At each corner of a lifting vehicle one hydraulic cylinder and two guide sleeves must be held parallel under the welded frame. Design the piece that joins them to it.

Datum: the cylinder's axis, y along the vehicle.
- Cylinder: body 100 mm, flange 140 mm square below, four M10 screws at (±52, ±52).
- Sleeves: at y = ±150, spigot 90 mm, flange 130 mm below, four M10 screws each on a 110 mm circle, at 45°.
- Frame seat above: flat but not machined, tapped M12 at (±78, ±95) and (±78, ±200), with free holes round cylinder and sleeves. Webs limit the length to 468 mm.

The cylinder pushes up with 50 kN at most. When the vehicle is hoisted, 4.2 kN of wheels hang from the sleeves. The sleeves set the alignment and take the side forces of driving; the cylinder may float. Eighty a year.

Alignment is the task, and a welded frame can't give it. So this is a separate S355 plate, 450 × 200 × 25 mm, plasma-cut and then machined by itself.

Only three areas of the underside are faced, 1 mm deep: 134 mm circles for the sleeves and a 144 mm square for the cylinder. Cut in one clamping with the bores, they put both sleeves square and parallel.

The sleeve bores are 90 mm and locate. The cylinder's bore is 101 mm, so the cylinder finds its own place and doesn't fight the guides. A 1 mm chamfer at the lower edges leads the spigots in.

The cylinder presses the plate up against its seat, so the eight M12 screws, in 13.5 mm holes, needn't carry the lift. They hold the hanging wheels and steady the plate against side forces. The 24 mm left at the seats gives the M10 threads more than twice their diameter.

CAD program (FreeCAD, mm):

```python
"""Lift pad. Machined by itself and bolted under its seat. The origin is on the cylinder's axis, level with the three spot faces."""

import math
import FreeCAD as App
import Part
from FreeCAD import Vector

CLEAR = {3: 3.4, 4: 4.5, 5: 5.5, 6: 6.6, 8: 9, 10: 11, 12: 13.5, 16: 17.5}  # clearance holes, ISO 273 medium
COLUMN_Y = 150
PAD_L = 450
PAD_W = 200
PAD_T = 25
PAD_SPOT = 1
PAD_BOLTS = [(sx * 78, sy * y) for sx in (-1, 1) for sy in (-1, 1) for y in (95, 200)]
SLEEVE_D = 90
SLEEVE_FLANGE_D = 130
SLEEVE_PCD = 110
CYLINDER_D = 100
CYLINDER_SQ = 140
CYLINDER_SCREW = 52


def circle_of(radius, count, start=45):
    return [(radius * math.cos(a), radius * math.sin(a)) for k in range(count) for a in [math.radians(start + 360 * k / count)]]


def rounded_plate(width, length, height, radius):
    plate = Part.makeBox(width, length, height, Vector(-width / 2, -length / 2, -PAD_SPOT))
    corners = [e for e in plate.Edges if abs(e.Vertexes[0].Z - e.Vertexes[1].Z) > height / 2]
    return plate.makeFillet(radius, corners)


def hole(diameter, x, y):
    return Part.makeCylinder(diameter / 2, PAD_T + 2, Vector(x, y, -PAD_SPOT - 1))


PAD_SCREWS = [(x, s * COLUMN_Y + y) for s in (-1, 1) for x, y in circle_of(SLEEVE_PCD / 2, 4)]
CYLINDER_SCREWS = [(x * CYLINDER_SCREW, y * CYLINDER_SCREW) for x in (-1, 1) for y in (-1, 1)]
PAD_BORE = CYLINDER_D + 1
SLEEVE_SPOT_D, CYLINDER_SPOT_SQ, CYLINDER_SPOT_R = SLEEVE_FLANGE_D + 4, CYLINDER_SQ + 4, 17

columns = ((0, -COLUMN_Y), (0, COLUMN_Y))
pad = rounded_plate(PAD_W, PAD_L, PAD_T, 10)

spots = [rounded_plate(CYLINDER_SPOT_SQ, CYLINDER_SPOT_SQ, PAD_SPOT, CYLINDER_SPOT_R)]
spots += [Part.makeCylinder(SLEEVE_SPOT_D / 2, PAD_SPOT, Vector(x, y, -PAD_SPOT)) for x, y in columns]
pad = pad.cut(spots)

pad = pad.cut([hole(PAD_BORE, 0, 0)] + [hole(SLEEVE_D, x, y) for x, y in columns])
rims = [
    e for e in pad.Edges
    if isinstance(e.Curve, Part.Circle)
    and SLEEVE_D - 1 < 2 * e.Curve.Radius < PAD_BORE + 1
    and abs(e.Curve.Center.z) < 0.001
]
pad = pad.makeChamfer(1, rims)

screws = [hole(10, x, y) for x, y in PAD_SCREWS + CYLINDER_SCREWS]
bolts = [hole(CLEAR[12], x, y) for x, y in PAD_BOLTS]
pad = pad.cut(screws + bolts)

result = pad
Part.show(result)
```
